- Stands a plastic hopper on a load cell, so that a drone can weigh its load.
- Datum: the cell's base. Its live end is a block 26 mm long and 15 mm wide, 19 mm high, with a cross hole for a 5 mm locking pin at height 13.5 mm.
- The cell's fixed part reaches 6.5 mm high round the block. Touching it would falsify the reading.
- The hopper's flat wall, 3 mm of HDPE, lies at height 22 mm. It can be reached from outside only.
- In a hard landing one foot carries 540 N; the pin must hold as much upward.
- The hopper is lifted off and set down again by hand, often in the field.
- Fertiliser dust. 60,000 a year.

An upside-down channel does the whole job: its web fills the 3 mm between cell and hopper, and its flanges take the pin on both sides. The section never changes, so I extrude it in 6063-T6, saw it to 60 mm and anodise it.

The channel is 24 mm wide with 3 mm walls. That leaves 1.5 mm on each side of the block, and the lips are bevelled inside to find it when the hopper comes down. They end at 8 mm, 1.5 mm above the fixed part, so no load passes the cell by.

On the pin 540 N gives 540 / (2 x 3 x 5) = 18 MPa, which is little. The hopper can't take nuts inside, so two 4.9 mm holes take blind rivets. They stand 19 mm from the middle, where a 9.5 mm rivet head just clears the end of the block.

The model, in CadQuery:

```python
"""Hopper foot."""

import cadquery as cq

CELL_H = 22
FOOT, FOOT_RIVET_X, RIVET_D = (60, 24, 14, 3), 19, 4.8  # length, width, height, wall
FOOT_PIN_D, FOOT_PIN_Z = 5, 13.5

length, width, height, wall = FOOT

half = [
    (width / 2, CELL_H),
    (width / 2, CELL_H - height),
    (width / 2 - wall + 1, CELL_H - height),
    (width / 2 - wall, CELL_H - height + 2),
    (width / 2 - wall, CELL_H - wall),
]

foot = (
    cq.Workplane("YZ")
    .polyline(half + [(-y, z) for y, z in reversed(half)])
    .close()
    .extrude(length / 2, both=True)
)
foot = foot.faces(">Z[-2]").edges("|X").fillet(0.5)
foot = foot.faces(">Z").edges("|X").fillet(1)

rivet_holes = (
    cq.Workplane("XY", origin=(0, 0, CELL_H))
    .pushPoints([(-FOOT_RIVET_X, 0), (FOOT_RIVET_X, 0)])
    .circle((RIVET_D + 0.1) / 2)
    .extrude(-(wall + 1))
)
pin_holes = (
    cq.Workplane("XZ", origin=(0, 0, FOOT_PIN_Z))
    .circle((FOOT_PIN_D + 0.1) / 2)
    .extrude(width, both=True)
)

result = foot.cut(rivet_holes).cut(pin_holes)
```
